Job: a hand knob that clamps a centrifuge lid, frees a vent when loosened, then pushes the lid off its seals. 600 yearly.

Zero is the lid's top face. A 4 mm soft washer, 50 mm across, lies on it; the washer has a 16.2 mm bore and a recess below, 24 mm wide and 1.3 mm deep, by which it must be lifted within half a turn. A bush guides the knob with a 16.2 mm bore from −0.2 to −7.5 mm; below that it opens to 25.6 mm. After 1 mm of rise the knob must bear up on that step, with about 180 N. The steel nut that receives it is threaded 5/8-18 UNF from −11 to −21.5 mm.

A 7.94 mm stem runs through the centre, and 16 mm disc springs press on the knob's top with about 1.5 kN. Users have at most 3 N m in the hand. Wet, greasy, steamed at 121 °C.

Stainless on stainless threads tend to gall, so I turn the knob from 303 and plate it with hard electroless nickel.

The head is 56 mm across and 11 mm high, knurled on its rim. With a 1.411 mm lead and greased friction, 2.5 N m gives 2,500 / (0.22 + 1.30 + 1.63) = 794 N of clamp.

The shank is a 16 mm journal, then the thread, ending at −21.5 mm with a chamfered tip. About 7 mm of thread engages; a 13.8 mm relief separates it from the journal.

Two grooves, 15.2 mm in diameter and 1.1 mm wide, take standard 16 × 1 circlips. The upper circlip sits 0.1 mm below the roof of the washer's recess, so it lifts the washer early in the first half turn. The lower one, centred at −9 mm, leaves 1 mm to the bush's step and then jacks the lid. With the lower circlip off, knob and washer lift out for cleaning. The 8.1 mm bore lets the stem slide and turn.

The part in build123d (millimetres):

```python
"""Lid knob. Its z counts from 18 mm below the lid's top face, so the brief's heights are z - 18."""

from build123d import *

EDGE = 0.5  # broken edges
LID_THREAD = 15.875
LID_TOP = 18
LEAD_IN = 0.3
KNOB_D, KNOB_H, KNOB_EDGE, KNOB_TIP = 56, 11, 1.5, -3.5
JOURNAL_D = 16
JOURNAL_END = 7.2
RELIEF_D, RELIEF_W = 13.8, 2.5
SNAP_Z, SNAP_T, SNAP_GROOVE_D, SNAP_GROOVE_W = 9, 1, 15.2, 1.1
WASHER_T = 4
WASHER_RECESS_H = 1.3
WASHER_PLAY = 0.1  # on the upper circlip, which lifts the washer off the vent
STEM_BORE = 8.1
KNOB_SEAT = LID_TOP + WASHER_T
SNAP_RINGS = [SNAP_Z, LID_TOP + WASHER_RECESS_H - WASHER_PLAY - SNAP_T / 2]
KNOB_TOP = KNOB_SEAT + KNOB_H


def outline(corners):
    """Half section of a turned piece. A corner is (diameter, z), or (diameter, z, radius) where it is rounded."""
    with BuildSketch() as half:
        Polygon(*[(d / 2, z) for d, z, *_ in corners], align=None)
        for d, z, radius in (corner for corner in corners if len(corner) == 3):
            fillet(half.vertices().sort_by_distance((d / 2, z))[0], radius)
    return half.sketch


KNOB_SHANK = [(RELIEF_D, KNOB_TIP), (LID_THREAD, KNOB_TIP + (LID_THREAD - RELIEF_D) / 2), (LID_THREAD, JOURNAL_END), (JOURNAL_D, JOURNAL_END + LEAD_IN),
              (JOURNAL_D, KNOB_SEAT), (KNOB_D - 2 * EDGE, KNOB_SEAT), (KNOB_D, KNOB_SEAT + EDGE)]
KNOB_CROWN = [(KNOB_D, KNOB_TOP - KNOB_EDGE), (KNOB_D - 2 * KNOB_EDGE, KNOB_TOP)]

# The head's rim is knurled on the lathe and drawn plain
with BuildPart() as knob:
    with BuildSketch(Plane.XZ):
        add(outline(KNOB_SHANK + KNOB_CROWN + [(STEM_BORE, KNOB_TOP), (STEM_BORE, KNOB_TIP)]))
        with Locations((RELIEF_D / 2, JOURNAL_END - RELIEF_W)):
            Rectangle(JOURNAL_D, RELIEF_W, align=Align.MIN, mode=Mode.SUBTRACT)
        with Locations(*[(SNAP_GROOVE_D / 2, z) for z in SNAP_RINGS]):
            Rectangle(JOURNAL_D, SNAP_GROOVE_W, align=(Align.MIN, Align.CENTER), mode=Mode.SUBTRACT)
    revolve(axis=Axis.Z)

result = knob.part
```
